When the wearer of a prosthetic leg kneels, this part protects the knee's nylon front cover and keeps it from slipping. It lies in a shallow recess, at most 44.6 mm wide, whose floor follows a radius of 38.8 mm about the knee axis from 57 degrees above the forward direction to 7 degrees below it. The floor then runs down almost straight, through 34.5 mm forward at 38 mm below the axis, to 33 mm forward at 66 mm below. The recess's lower corners have a radius of 16.3 mm. Two of the cover's M3 screws lie under the pad, in 6.7 mm holes in the floor, 11 mm to either side of the middle and 55 mm below the axis; their heads end about 0.6 mm below the floor. The recess is 1 to 1.4 mm deep in the middle and runs out towards its sides, where the cover curves away. Expect half the weight of a 125 kg person, about 610 N, on rough or wet ground; 200 pads are needed a year.

The pad needs grip, some give and resistance to weather, so I mould it in EPDM. It is glued in, and curved in the mould to fit the recess; a flat strip would keep pulling at its ends. The glue stays clear of the two screw holes, as the pad has to be peeled off to reach the screws whenever the cover comes off; a new pad is then glued in.

It is 3 mm thick, which leaves at least 1.5 mm standing above the cover, so the ground meets rubber before nylon. At 44 mm wide it covers the recess from side to side. The lower corners are rounded to 16 mm, as there is less to peel there.

Diamond-shaped dimples, 3.6 mm across and 0.4 mm deep, give edges that grip. They are all cut along one direction, 20 degrees above forward. That lies near the middle of the curved front, so the mould can open along it without tearing the pattern. The mould parts along the pad's back, which keeps the seam out of sight.

CAD program (CadQuery, mm):

```python
"""Knee pad."""

import math
import cadquery as cq


def polar(radius, degrees, about=(0, 0)):
    return (about[0] + radius * math.cos(math.radians(degrees)), about[1] + radius * math.sin(math.radians(degrees)))


HEAD_W = 37
PAD_W, PAD_T, PAD_R, PAD_START, PAD_FOOT, PAD_GRAIN, PAD_GRAIN_DEPTH, PAD_PULL = 22, 3, 40.3, 57, -66, 5, 0.4, 20
PAD_PATH = [
    polar(PAD_R, PAD_START),
    (*polar(PAD_R / math.cos(math.radians(PAD_START + 7) / 2), (PAD_START - 7) / 2), PAD_R - 0.1),
    (36, -38, 100),
    (34.4, PAD_FOOT - 1),
]


def slab(points):
    """An (x, z) outline drawn out across the head; a third number rounds that corner."""
    outline = cq.Workplane("XZ", origin=(0, HEAD_W, 0)).moveTo(*points[0])
    for before, p, after in zip(points, points[1:], points[2:] + points[:1]):
        if len(p) == 2:
            outline = outline.lineTo(*p)
            continue
        here, radius = cq.Vector(*p[:2]), p[2]
        a = (cq.Vector(*before[:2]) - here).normalized()
        b = (cq.Vector(*after[:2]) - here).normalized()
        angle = a.getAngle(b) / 2
        back = radius / math.tan(angle)
        start, end = here + a * back, here + b * back
        middle = here + (a + b).normalized() * (radius / math.sin(angle) - radius)
        outline = outline.lineTo(start.x, start.y).threePointArc((middle.x, middle.y), (end.x, end.y))
    return outline.close().extrude(2 * HEAD_W)


def strip(path, thickness):
    """The outline of a band of even thickness along a path with rounded corners."""
    heads = [math.degrees(math.atan2(b[1] - a[1], b[0] - a[0])) for a, b in zip(path, path[1:])]
    sides = []
    for off in (-thickness / 2, thickness / 2):
        row = [polar(off, heads[0] + 90, path[0])]
        for p, before, after in zip(path[1:], heads, heads[1:]):
            turn = (after - before + 180) % 360 - 180
            corner = polar(off / math.cos(math.radians(turn / 2)), before + turn / 2 + 90, p)
            row.append((*corner, p[2] - math.copysign(1, turn) * off))
        sides.append(row + [polar(off, heads[-1] + 90, path[-1])])
    return sides[0] + sides[1][::-1]


face = (
    cq.Workplane("XY", origin=(0, 0, PAD_FOOT))
    .box(50, 2 * PAD_W, 50 - PAD_FOOT, centered=(False, True, False))
    .edges("|X and <Z")
    .fillet(16)
)
pad = slab(strip(PAD_PATH, PAD_T)).intersect(face)

pull = polar(1, PAD_PULL)
view = cq.Plane(origin=(0, 0, 0), xDir=(0, 1, 0), normal=(pull[0], 0, pull[1]))
half = PAD_GRAIN / 2
spots = [(u * half, v * half) for u in range(-7, 8) for v in range(-19, 9) if (u + v) % 2]
dimples = cq.Workplane(view).pushPoints(spots).polygon(4, 2 * (half - 0.7)).extrude(50)
skin = strip(PAD_PATH, PAD_T - 2 * PAD_GRAIN_DEPTH)[len(PAD_PATH):]
core = slab([*skin, (-20, 0), (-20, PAD_FOOT)])
pad = pad.cut(dimples.cut(core))  # diamond grain

result = pad
```
